This is the part that finger and thumb press on, from both sides, when an operator lifts the steel lid off a cleanroom dryer. It fills a Ø25 hole right through a 15 mm thick stainless grip, and a Ø4 hole in the grip meets its rim at mid-width from below, where a 10 mm long pin can enter. Each of the two pads on a machine bears half the lid's 95 N across its axis, or all of it if one grip is lifted alone; the lid may be at 10 to 40 °C and is wiped with alcohol, and 80 pads are needed a year.

Fingers lift about 48 N here by pinching. On a smooth face with a friction of 0.3 that would take 48/(2 × 0.3) = 80 N of squeeze, so both faces are dished. Each dish is 2 mm deep and narrows from Ø21 to Ø13, and its sloping edge gives the fingertip something to lift against.

Acetal withstands alcohol, turns cleanly and feels less cold or warm than the steel round it. The pad is 17 mm wide, so it stands 1 mm proud of the grip on each side and the fingers meet plastic before metal.

Its rim is Ø25.08 for a press fit in the Ø25 hole, with a chamfer at each end to start it. Acetal relaxes under a lasting squeeze, so the fit alone isn't trusted: a radial hole, Ø4 and 9 mm deep, takes the pin. The middle is still 13 mm thick, which leaves 4.5 mm on either side of that hole.

The model, in build123d:

```python
"""Grip pad. Pressed through the grip and pinned from below; dished on both sides for finger and thumb.

Drawn about its middle, with its axis along z; +Y points down when it is fitted, so the pin's hole opens there."""

from build123d import *

GRIP_W = 15
GRIP_PAD = 25
GRIP_DISH = (13, 2)
PAD_PRESS = 0.08
PAD_PIN = (4, 10)
CUT = Mode.SUBTRACT
RIGHT = (1, 0, 0)
LEFT = (-1, 0, 0)
BACK = (0, 1, 0)
HERE = Location()


def aim(at, way, x=None):
    return Location(Plane(at, x or (BACK if way in (LEFT, RIGHT) else RIGHT), way))


def radial(r, angle, z):
    return Rot(0, 0, angle) * aim((r, 0, z), RIGHT)


PAD_PIN_HOLE = radial((GRIP_PAD + PAD_PRESS) / 2, 90, 0)


def outline(points, plane=Plane.XY):
    """A closed sketch through (u, v) or (u, v, corner radius)."""
    with BuildSketch() as shape:
        Polygon(*[p[:2] for p in points], align=None)
        for p in points:
            if len(p) == 3:
                fillet(shape.vertices().sort_by_distance((*p[:2], 0))[0], p[2])
    return plane * shape.sketch


def turned(points, at=HERE, mode=Mode.ADD):
    """The profile (r, z), revolved about the z of a place."""
    revolve(at * outline(points, Plane.XZ), Axis(at), mode=mode)


def drill(d, depth, *places):
    for at in places:
        turned([(0, 0), (d / 2, 0), (d / 2, -depth), (0, -depth - 0.3 * d)], at, CUT)


r, half = (GRIP_PAD + PAD_PRESS) / 2, GRIP_W / 2 + 1
side = [(r, half - 1), (r - 0.5, half), (GRIP_PAD / 2 - 2, half), (GRIP_DISH[0] / 2, half - GRIP_DISH[1]), (0, half - GRIP_DISH[1])]
with BuildPart() as pad:
    turned([(u, -z) for u, z in side[::-1]] + side)
    drill(PAD_PIN[0], PAD_PIN[1] - 1, PAD_PIN_HOLE)

result = pad.part
```
